- Input pinion of a planetary stage. It sits in the rotor's hub and also serves as the rotor's front journal.
- Datum: axis and the front face of the planets, z = 0, rearward positive.
- Planets: three, 24 teeth, module 0.5, 20°, profile shift -0.3, 7 wide, centres 9 mm off the axis.
- Ball bearing 5 × 11 × 4: inner ring from z = 8.65 to 12.65, to be held tight.
- Rotor hub from z = 12.65: bore 4.5 mm for 3.7 mm, then 4 mm, ending 8.1 mm in. The pinion must enter at any angle and never slip.
- Peak torque 1.4 N m, both ways; 3,340 rpm; greased.
- Tooth flanks can't be ground here.
- Yearly need: 1,500.

A 9 mm centre distance at module 0.5 means 36 teeth in all, so the sun has 12. Twelve teeth would be undercut without a profile shift of at least (17 - 12) / 17 = 0.29. A shift of +0.3 cures that and balances the planets' -0.3. The tips are turned to 7.2 mm, which leaves a land of about 0.28 mm.

At peak each mesh carries 1.4 / (3 × 0.003) = 156 N on small teeth, so the steel is 16MnCr5, hobbed and case-hardened.

The shank is stepped and lies below the tooth roots, so the hob runs clear. Its 5.005 mm journal is a light press in the bearing. A 4.52 mm seat, 3.5 mm long, centres the sun in the hub. Both are ground in one holding. A tip of 4.05 mm, 2.2 mm long, gets a straight knurl, which isn't drawn: it rises to 4.2 mm across its crests and cuts its own splines in the 4 mm bore at any angle. If it carried all the torque, its shear stress would be 107 MPa.

The part in build123d (millimetres):

```python
"""First sun. Its ground shank is the rotor's front journal too."""

from math import acos, cos, degrees, pi, radians, sin, tan
from build123d import *

LENGTH = 45.5
LEAD_IN = 0.3  # on every seat, spigot and bore
JOURNAL_PRESS = 0.005  # k5, on the first sun's ground shank
ROTOR_BEARING = PILOT_BEARING = (5, 11, 4)  # MR115
WAVE_WASHER = (8, 10.8, 0.4)
PRESSURE_ANGLE = 20
THINNING = 0.012  # off each tooth, for backlash
ROOT_ROUND = 0.25  # of the module, as the hob's tip leaves it
MODULE_1 = 0.5
SUN_1 = 12
SHIFT_1 = 0.3
TOPPING = 0.1  # off the first sun's tips, which keep a land of half a module
SUN_1_TIP = MODULE_1 * (SUN_1 + 2 + 2 * SHIFT_1) - TOPPING
PLANET_1_W = PLANET_2_W = 7
WASHER_T, END_PLAY = 0.2, 0.1
ROOM_1 = PLANET_1_W + 2 * WASHER_T + END_PLAY
SUN_1_SEAT, SUN_1_KNURL, SUN_1_PRESS = (4.5, 3.5), (4, 2.2), 0.02  # diameter, length
KNURL_OVER = 0.05  # before knurling; the straight knurl isn't drawn, and rises another 0.15
DISC_Z, DISC_T = 18.5, 2
STAGE_1_Z = DISC_Z + DISC_T
PLATE_1_Z = STAGE_1_Z + ROOM_1
PLATE_1_LIP = 1
ROTOR_BEARING_Z = PLATE_1_Z + PLATE_1_LIP + WAVE_WASHER[2]
HUB_Z = ROTOR_BEARING_Z + ROTOR_BEARING[2]


def polar(r, angle):
    return r * cos(radians(angle)), r * sin(radians(angle))


def corners(profile):
    """The (radius, height) corners of a turned profile given as (diameter, height) or (diameter, height, chamfer)."""
    plain = [Vector(p[0] / 2, p[1]) for p in profile]
    points = []
    for i, p in enumerate(profile):
        if len(p) == 2:
            points.append(plain[i])
        else:
            points += [plain[i] + (plain[k % len(plain)] - plain[i]).normalized() * p[2] for k in (i - 1, i + 1)]
    return [(p.X, p.Y) for p in points]


def half_section(profile, base=0):
    with BuildSketch(Plane.XZ) as sketch:
        Polygon(*[(r, z - base) for r, z in corners(profile)], align=None)
    return sketch.sketch


def flank(module, teeth, shift, extra, root, tip, steps):
    """One flank of an involute tooth as (radius, half angle), from the root circle to the tip circle; extra thickens it."""
    alpha, pitch = radians(PRESSURE_ANGLE), module * teeth / 2
    base = pitch * cos(alpha)
    at_base = (module * (pi / 2 + 2 * shift * tan(alpha)) + extra) / (2 * pitch) + tan(alpha) - alpha
    start = max(root, base)
    radii = [start + (tip - start) * (k / steps) ** 1.3 for k in range(steps + 1)]
    points = [(r, degrees(at_base - tan(acos(min(base / r, 1))) + acos(min(base / r, 1)))) for r in radii]
    return [(root, points[0][1])] * (root < base) + points


def toothed(teeth, points, hollow=0):
    """A wheel's outline from one flank, with a tooth on +X; the roots are rounded hollow below the flanks."""
    step = 360 / teeth
    (root, foot), (tip, land) = points[0], points[-1]
    with BuildSketch() as sketch:
        with BuildLine():
            for k in range(teeth):
                for side in (-1, 1):
                    curve = [polar(r, k * step + side * a) for r, a in points]
                    if points[1][1] == foot:
                        Line(curve.pop(0), curve[0])
                    Spline(*curve)
                ThreePointArc(polar(tip, k * step - land), polar(tip, k * step), polar(tip, k * step + land))
                ThreePointArc(polar(root, k * step + foot), polar(root - hollow, (k + 0.5) * step), polar(root, (k + 1) * step - foot))
        make_face()
    return sketch.sketch


def spur(module, teeth, shift=0):
    root, tip = module * (teeth / 2 - 1.25 + shift), module * (teeth / 2 + 1 + shift)
    return toothed(teeth, flank(module, teeth, shift, -THINNING, root + ROOT_ROUND * module, tip, 4), ROOT_ROUND * module)


def shank(seat, knurl, press, z):
    """From z up: a ground seat that centres the pinion, and a knurled tip that bars it from slipping."""
    step, tip = z + seat[1], z + seat[1] + knurl[1]
    return [(seat[0] + press, z), (seat[0] + press, step - LEAD_IN), (knurl[0] + KNURL_OVER, step), (knurl[0] + KNURL_OVER, tip, LEAD_IN), (0, tip), (0, 0)]


PLANET_1_Z = STAGE_1_Z + (ROOM_1 - PLANET_1_W) / 2
SUN_1_W, SUN_1_SEAT_Z = ROTOR_BEARING_Z - PLANET_1_Z, HUB_Z - PLANET_1_Z
SUN_1_JOURNAL = ROTOR_BEARING[0] + JOURNAL_PRESS
SUN_1_SHAFT = [
    (SUN_1_TIP, 0, LEAD_IN), (SUN_1_TIP, SUN_1_W), (SUN_1_JOURNAL, SUN_1_W), (SUN_1_JOURNAL, SUN_1_SEAT_Z - LEAD_IN),
    *shank(SUN_1_SEAT, SUN_1_KNURL, SUN_1_PRESS, SUN_1_SEAT_Z)]
shaft = SUN_1_SHAFT
outline = spur(MODULE_1, SUN_1, SHIFT_1).rotate(Axis.Z, 180 / SUN_1)

with BuildPart() as gear:
    revolve(half_section(shaft), Axis.Z)
    extrude(outline, LENGTH, mode=Mode.INTERSECT)

result = gear.part
```
